Two studs hold a clamp bar over a sensor, and the operator should be able to fasten it without tools. Design what goes on each stud; that makes two a year. Heights are from the sensor's seat. The bar's top is at 19 mm, its holes are 4.5 mm, and the M4 brass studs end at 30 mm, 60 mm apart. Each should press the bar with about 100 N from finger effort alone.

The whole fixture turns inside a fork, about an axis that runs 6 mm above the seat, midway between the studs and square to their row. Stay within 50 mm of that axis. Nothing magnetic is allowed this close to the sensor.

Pressing with 100 N on an M4 thread takes about 0.2 x 4 x 100 = 80 N mm, easy for two fingers on a 12 mm head.

The nut has a 7 mm neck, 10 mm long, under a 5 mm head. The neck lifts the head off the bar so that fingers get round it. Its end face, less a 0.3 mm chamfer, bears on the ring outside the 4.5 mm hole, at about 6 MPa.

The thread runs the full 15 mm. The stud fills 11 mm of it, nearly three diameters.

On the stud, the head's outer edge is 36 mm to the side of the turning axis and 28 mm above it. That is 45.6 mm away, inside the 50 mm limit.

It is turned from C360 brass, which is non-magnetic and cuts cleanly. The head's edges are chamfered 0.5 mm.

The model, in CadQuery:

```python
"""Clamp nut; z runs up from the end face that bears on the bar, 19 mm above the sensor's seat."""

import cadquery as cq

LEAD = 0.5  # chamfer of the head's edges
CLAMP_NUT = dict(thread=4, head_d=12, head_t=5, neck_d=7, length=15)


def make_nut(thread, head_d, head_t, neck_d, length):
    neck = (
        cq.Workplane("XY")
        .circle(neck_d / 2)
        .extrude(length - head_t)
        .faces("<Z")
        .edges()
        .chamfer(0.3)
    )
    head = (
        cq.Workplane("XY", origin=(0, 0, length - head_t))
        .circle(head_d / 2)
        .extrude(head_t)
        .edges("%CIRCLE")
        .chamfer(LEAD)
    )
    return head.union(neck).faces(">Z").workplane(origin=(0, 0, length)).hole(thread)


nut = make_nut(**CLAMP_NUT)

result = nut
```
